Design the battery cover of a small classroom robot. It protects a lithium cell from children's fingers and comes off when the cell is changed. 150 a year, indoors, stored at up to 45 °C.

Datum: top of the board it stands on; x forward from the axle, y left; mm.
- Board: 45 x 57.4 with 3 mm corners, centred at (2, 0), 1.6 thick.
- Cell and tape: 30 x 40 x 12, centred at (2, 0). Leave room for swelling.
- Cell plug: at (19.7, 0), 15 wide across the robot; its leads arch up to 12.
- Screws come from below through 2.2 holes at (16.4, ±24.4) and (−15.8, −10.5).
- Two 3 mm guide posts stand 5.4 high at (0, ±24.4).
- The robot's head reaches over the front part, 15.7 above the board, and its side walls begin at x = 25.8.

The cover has to go over a 12 mm stack and stay under a head at 15.7 mm. I make it 15 mm high with a 2 mm roof, which leaves the pouch 1 mm to swell and the head 0.7 mm of air.

Its outline matches the board. It is printed in PETG on its rim, so that supports mark only the inside, in 0.1 mm layers that keep the 7 mm top roundings smooth.

The walls are 2 mm thick. Screws and posts stand close to them, so each boss runs out of the nearest wall up to the roof, instead of standing as a thin free pillar. Screw bosses are 5 mm wide, with 1.6 mm pilots 6.5 mm deep. A 2 x 7 tapping screw passes the board and bites 5.4 mm. The rear boss still clears the cell by 0.3 mm.

Post bosses are 6.6 mm wide with 3.4 mm bores. They set the cover in place before the screws go in.

CAD program (CadQuery, mm):

```python
"""Rear cover."""

import cadquery as cq

SIDES = (1, -1)  # left, right
PILOT = 1.6
LEAD_IN = 0.3
POST_Y = 24.4
POST_HOLE = 3.4
POSTS = [(0, s * POST_Y) for s in SIDES]
DECK_X, DECK_L, DECK_W, DECK_R = 2, 45, 57.4, 3
COVER_H, COVER_ROUND, COVER_WALL = 15, 7, 2
COVER_BOSS_D, COVER_PILOT_DEPTH, POST_BOSS_D = 5, 6.5, 6.6
REAR_COVER_SCREW = (-15.8, -10.5)
COVER_SCREWS = [*[(16.4, s * POST_Y) for s in SIDES], REAR_COVER_SCREW]


def bores(body, mouths, d, depth):
    """Holes with a lead-in, upwards from the places (x, y) on the underside."""
    bore = (
        cq.Workplane("XZ")
        .polyline([(0, 0), (d / 2 + LEAD_IN, 0), (d / 2, LEAD_IN), (d / 2, depth), (0, depth)])
        .close()
        .revolve(360, (0, 0, 0), (0, 1, 0))
    )
    for x, y in mouths:
        body = body.cut(bore.translate((x, y, 0)))
    return body


def rounded_rect(length, width, r):
    return cq.Sketch().rect(length, width).vertices().fillet(r)


def cover_form(inset):
    """The cover's outside, or the room inside it: both top roundings meet in a mitre at the corners."""
    length, width, height, r = DECK_L - 2 * inset, DECK_W - 2 * inset, COVER_H - inset, COVER_ROUND - inset
    origin = (DECK_X, 0, 0)
    form = (
        cq.Workplane("XY", origin=origin)
        .placeSketch(rounded_rect(length, width, DECK_R - inset))
        .extrude(height)
    )
    for plane, span in (("XZ", length), ("YZ", width)):
        form = form.intersect(
            cq.Workplane(plane, origin=origin)
            .placeSketch(rounded_rect(span, 2 * height, r))
            .extrude(DECK_W, both=True)
        )
    return form


room = cover_form(COVER_WALL)
# bosses that run out of the walls
for spots, d in ((COVER_SCREWS, COVER_BOSS_D), (POSTS, POST_BOSS_D)):
    for x, y in spots:
        if (x, y) == REAR_COVER_SCREW:
            wall, reach, angle = (-DECK_L / 2, y), x + DECK_L / 2, 0
        else:
            wall, reach, angle = (x, y / POST_Y * DECK_W / 2), DECK_W / 2 - POST_Y, 90
        room = room.cut(
            cq.Workplane("XY").center(*wall).slot2D(2 * reach + d, d, angle).extrude(COVER_H)
        )

cover = cover_form(0).cut(room)
cover = bores(cover, COVER_SCREWS, PILOT, COVER_PILOT_DEPTH)
cover = bores(cover, POSTS, POST_HOLE, COVER_PILOT_DEPTH)

result = cover
```
